A C13 outlet needs three of these spring contacts, and we use 1.2 million a year. Each takes a plug blade of 4 × 2 mm and passes 10 A to a common conductor.

Datum: the flat cover it stands on, with the blade coming down the z axis, its 4 mm side along x. The conductor is a 2.5 mm round copper bar along x, centred 8.4 below the datum and threaded in from its end. The cover's window is 5.6 × 4.6.

Above the cover, a seat 4.3 wide runs from x = -5.45, where it is round, to 3.95, and is 6.7 high. Through its middle, from the cover up, a pocket of 5.6 × 6 narrows by 0.2 a side toward its ceiling at 17.5. The blade's slot is 2.6 wide.

Three contacts together must release a plug at 10 to 50 N. Air reaches 45 °C.

Spring force and current in one piece call for phosphor bronze, here 0.6 mm spring-hard strip. At this volume a progressive die pays; barrel tinning follows for contact and solder.

The strip folds into a band 6.5 high that fills the seat and carries two leaves, 5 wide. They close to about 1.35 mm, so a 2 mm blade spreads each by 0.33. I estimate 8 N a leaf, with 420 MPa in the root corner against 550 allowed; this needs testing. At a friction of 0.3, three contacts hold 6 × 8 × 0.3 = 14 N. The leaves toe in by 1° and come parallel on the blade. Their tips flare to stand behind the slot's edges.

One wall runs on as a 5 mm tail: 10 A / 3 mm² = 3.3 A/mm². It curls 270° round the bar with a 2.8 bore, which leaves 0.15 all round for threading and solder.

CAD program (CadQuery, mm):

```python
"""C13 contact."""

import cadquery as cq

BEZEL_H = 0.4
SKIN = 1.5
C19_DEPTH = 20
POCKET_TOP, TIP_ROOM = -3.6, 1.5  # live metal stays over 5 behind the outlet's face
STRIP, GAP, BAND, LEAF_W, THROAT = 0.6, 2.8, 6.5, 5, 1.3
LEAF_ROOT, LEAF_R, NOTCH_R, FOLD_AT, HEEL = 2, 2, 0.7, 0.8, 1.3
FLARE_H, FLARE_W = 2, 3.4  # the tips stand behind the slot's edges
TOE = 1  # degrees; the blade springs the leaves parallel, so that they bear over their width
TAIL_W = 5
EYE_D = 2.8
CURL = 270  # a C13 tail lies along its bar and curls round it
BASE = BEZEL_H - C19_DEPTH - SKIN  # cores and contacts stand here
BAR_LEVEL = -29.5
WALL, FOLD = (GAP + STRIP) / 2, -LEAF_W / 2 - FOLD_AT  # the middle of a wall, and the fold's centre


def leaf_line():
    """Corners of a leaf's middle line, as (y, z): up, in to the throat, out to the tip."""
    tip = POCKET_TOP - TIP_ROOM - BASE
    return [(WALL, BAND + LEAF_ROOT / 2), (WALL, BAND + LEAF_ROOT),
            ((THROAT + STRIP) / 2, tip - FLARE_H), ((FLARE_W + STRIP) / 2, tip)]


def beside(line, distance):
    """Corners of the parallel line at a distance to the right."""
    points = [cq.Vector(*p) for p in line]
    normals = [(b - a).cross(cq.Vector(0, 0, 1)).normalized() for a, b in zip(points, points[1:])]
    return [p + (m + n) * (distance / (1 + m.dot(n)))
            for p, m, n in zip(points, normals[:1] + normals, normals + normals[-1:])]


def edges_at(p, q):
    """Selects the two edges whose middles are at these points."""
    return cq.selectors.NearestToPointSelector(p) + cq.selectors.NearestToPointSelector(q)


def toe_in(body):
    return body.rotate((FOLD, 0, 0), (FOLD, 0, 1), -TOE)


t, drop = STRIP, BASE - BAR_LEVEL

# one wall of the band, with its leaf
wall = (
    cq.Workplane("XZ", origin=(0, WALL + t / 2, 0))
    .moveTo(FOLD, 0)
    .rect(FOLD_AT + LEAF_W + HEEL, BAND, centered=False)
    .extrude(t)
    .moveTo(-LEAF_W / 2, 0)
    .rect(LEAF_W, BAND + LEAF_ROOT / 2, centered=False)
    .extrude(t)
    .edges(edges_at((-LEAF_W / 2, WALL, BAND), (LEAF_W / 2, WALL, BAND)))
    .fillet(NOTCH_R)
)
outer, inner = beside(leaf_line(), t / 2), beside(leaf_line(), -t / 2)
leaf = (
    cq.Workplane("YZ", origin=(-LEAF_W / 2, 0, 0))
    .polyline(outer + inner[::-1])
    .close()
    .extrude(LEAF_W)
    .edges(edges_at((0, outer[1].x, outer[1].y), (0, inner[2].x, inner[2].y)))
    .fillet(LEAF_R + t)
    .edges(edges_at((0, inner[1].x, inner[1].y), (0, outer[2].x, outer[2].y)))
    .fillet(LEAF_R)
)
side = toe_in(wall.union(leaf))

tail = (
    cq.Workplane("XY", origin=(0, 0, -drop))
    .moveTo(0, WALL)
    .rect(TAIL_W, t)
    .extrude(drop)
)
axis_y = WALL - (EYE_D + t) / 2
curl = (
    cq.Workplane("XY", origin=(0, 0, -drop))
    .moveTo(0, WALL)
    .rect(TAIL_W, t)
    .revolve(CURL, (0, axis_y, 0), (-1, axis_y, 0))
)

# the fold joins the two walls
fold = (
    cq.Workplane("YZ", origin=(FOLD, 0, 0))
    .moveTo(WALL, BAND / 2)
    .rect(t, BAND)
    .revolve(180 + 2 * TOE, (0, 0, 0), (0, 1, 0))
)

clip = (
    side
    .union(side.mirror("XZ"))
    .union(toe_in(fold))
    .union(toe_in(tail.union(curl)))
)

result = clip
```
